The feed auger of a barn robot turns between two end plates whose inner faces are 672 mm apart; design its shaft. Distances are from the right plate's inner face. Self-aligning bearings with a 35 mm bore and 23 mm width sit at 80 to 103 mm and 641 to 664 mm. A coupling with a 20 mm bore and a 6 mm keyway drives the right end, its inner end at 76 mm; the bore is free from 44 mm on. Two 8 mm steel discs, bored to suit the shaft and welded to it at 133 and 603 mm, carry the auger's tube. Torque is 34 N m steady and 70 N m when the coupling slips. Auger, feed and a 1 kN shove put about 630 N on the right bearing and 490 N on the left. We build 200 a year.

Two stub shafts would need truing after they were welded into the tube. One bar right through puts both bearing seats on the same piece from the start. I take 42 mm bright bar in S355, which welds to the discs without preheating, as a harder carbon steel would not.

The ends are turned, and the middle stays as bought. The bearing seats are 35.01 mm for a light press fit, and the step up to 42 mm gives each inner ring a 3.5 mm shoulder. The coupling's seat is 20.02 mm, from 46 to 76 mm, where the next step stops the coupling.

That seat is the weakest place. Its keyway leaves a round of 16.5 mm, on which 70 N m gives 16 × 70,000/(π × 16.5³) = 79 MPa in shear; S355 yields at about 190. The keyway is 22 mm long and 3.5 mm deep. Its cut is 4 mm high from the keyway's floor, so that it runs out past the seat; a cut of just 3.5 mm would stop 0.01 mm under the seat's surface and leave a film 0.9 mm wide along the slot. On the round shaft its side wall is only 3 mm high, so the key pushes with 7 kN on 16 × 3 mm, about 145 MPa, which S355 stands. Bending is a few megapascals at most.

CAD program (CadQuery, mm):

```python
"""Auger shaft. It runs right through the core tube, so both journals are on one bar."""

import cadquery as cq

HOOD_HALF = 336
PIVOT_BORE = 35
PIVOT_W = 23
PIVOT_AT = (80, 8)
PIVOT_JOURNAL = PIVOT_BORE + 0.01
COUPLING_AT = (4, 76)
COUPLING_BORE = 20
COUPLING_JOURNAL = COUPLING_BORE + 0.02  # n6
SHAFT_D, SHAFT_AT, SHAFT_KEY, SHAFT_KEY_AT, SHAFT_KEY_L, SHAFT_KEY_DEPTH = 42, (46, 2 * HOOD_HALF - PIVOT_AT[1]), 6, 60, 22, 3.5


def turned(points):
    """Revolves a half section of (radius, z) about z."""
    return cq.Workplane("XZ").polyline(points).close().revolve(360, (0, 0), (0, 1))


(a, b), r, journal, tip, step = SHAFT_AT, SHAFT_D / 2, PIVOT_JOURNAL / 2, COUPLING_JOURNAL / 2, COUPLING_AT[1]
right, left = PIVOT_AT[0] + PIVOT_W, b - PIVOT_W
shaft = turned([(0, a), (tip - 1, a), (tip, a + 1), (tip, step), (journal - 1, step), (journal, step + 1), (journal, right), (r, right),
                (r, left), (journal, left), (journal, b - 1), (journal - 1, b), (0, b)])
keyway = (
    cq.Workplane("YZ")
    .workplane(offset=COUPLING_BORE / 2 - SHAFT_KEY_DEPTH)
    .center(0, SHAFT_KEY_AT)
    .slot2D(SHAFT_KEY_L, SHAFT_KEY, 90)
    .extrude(SHAFT_KEY_DEPTH + 0.5)  # runs out past the seat, which is larger than the bore
)

result = shaft.cut(keyway)
```
